- Job: carries a small positioning robot and two upright walls, and fixes them to an optical table. 300 a year.
- Datum: the robot's vertical axis.
- Robot: round foot, 136 mm across. Three M4 screws at radius 60.5 mm, at 0°, 120° and 240°, reach 8 mm below its underside.
- Walls: 8 mm thick, with M4 threads in their feet at (−86, y) and (−y, 86) for y = −28, 18 and 64 mm. One runs from y = −36 to 82, the other from x = −82 to 36.
- Table: M6 holes on a 25 mm grid, or 1/4-20 on a 1 inch grid. The table screws must go in with robot and walls in place.
- Underside flat on the table, with nothing standing out.
- Load: about 90 N of weight. Dry laboratory; the whole station should stay light.

The plate has to fit two tables and leave all table screws reachable. A 150 mm square suits the metric grid and a 152.4 mm square the inch grid. Each corner of the two differs by 1.7 mm along the diagonal, so four diagonal slots, 6.6 mm wide and 3.6 mm between end centres, take either screw.

The walls stand on two sides only, so I shift the 180 mm square by 20 mm toward each. Three slots then lie beyond the walls, and at the fourth the M6 head clears the robot's foot by 0.6 mm. Counterbores 6.5 mm deep sink the 6 mm heads.

Aluminium, milled on both faces and nickel plated, weighs a third of steel. At 10 mm thick it gives the robot's M4 screws their 8 mm of thread, two diameters. The wall screws enter from below, in counterbores 4.5 mm deep that hide their 4 mm heads. Edges are broken by 0.3 mm.

The part in CadQuery (millimetres):

```python
"""Sub plate."""

from math import cos, radians, sin
import cadquery as cq

BOTH = (-1, 1)


def polar(radius, angle, aside=0):
    """The point at a radius and angle, moved sideways along the tangent."""
    c, s = cos(radians(angle)), sin(radians(angle))
    return radius * c - aside * s, radius * s + aside * c


PITCH = {1.6: 0.35, 2: 0.4, 2.5: 0.45, 3: 0.5, 4: 0.7}
CLEAR = {1.6: 1.8, 2: 2.4, 2.5: 2.9, 3: 3.4, 4: 4.5}
COUNTERBORE = {2.5: 5, 4: 7.5}
TOP_PAIRS = (0, 120, 240)
BASE_SCREWS = [polar(60.5, a) for a in TOP_PAIRS]
SUB_W, SUB_T, SUB_MIDDLE, SUB_THREAD_Z = 180, 10, (-20, 20), 0.8
TABLE_MIDDLE, TABLE_SQUARE = (-24.5, 21.5), 152.4  # optical tables: the slots take M6 on a 150 mm square and 1/4-20 on a 6 inch square; the front head clears the base
TABLE_SLOTS = [(TABLE_MIDDLE[0] + i * TABLE_SQUARE / 2, TABLE_MIDDLE[1] + j * TABLE_SQUARE / 2, 45 * i * j) for i in BOTH for j in BOTH]
TABLE_SLOT_L, TABLE_SLOT_D, TABLE_HEAD_D, TABLE_HEAD_DEPTH = 3.6, 6.6, 11, 6.5
WALL_IN = 82
WALL_T = 8
WALL_MID = WALL_IN + WALL_T / 2
WALL_SCREWS = (-28, 18, 64)  # along each wall, in its foot
EDGE = 0.3  # broken edges of the plates
HEAD_SUNK = 4.5  # counterbores for M4

WALL_FEET = [p for y in WALL_SCREWS for p in ((-WALL_MID, y), (-y, WALL_MID))]

top = cq.Workplane("XY", origin=(0, 0, SUB_T))

plate = (
    cq.Workplane("XY")
    .center(*SUB_MIDDLE)
    .rect(SUB_W, SUB_W)
    .extrude(SUB_T)
    .edges("#Z")
    .chamfer(EDGE)
)

for width, depth in ((TABLE_SLOT_D, SUB_T), (TABLE_HEAD_D, TABLE_HEAD_DEPTH)):
    for x, y, way in TABLE_SLOTS:
        slot = top.center(x, y).slot2D(TABLE_SLOT_L + width, width, way).extrude(-depth)
        plate = plate.cut(slot)

# tapped holes; in this plate the drill comes out below
plate = (
    plate.copyWorkplane(top)
    .pushPoints(BASE_SCREWS)
    .cboreHole(4 - PITCH[4], 4, SUB_T - SUB_THREAD_Z)
)

# wall screws, with their heads sunk in the underside
feet = cq.Workplane("XY").pushPoints(WALL_FEET)
plate = plate.cut(feet.circle(CLEAR[4] / 2).extrude(SUB_T))
plate = plate.cut(feet.circle(COUNTERBORE[4] / 2).extrude(HEAD_SUNK))

result = plate
```
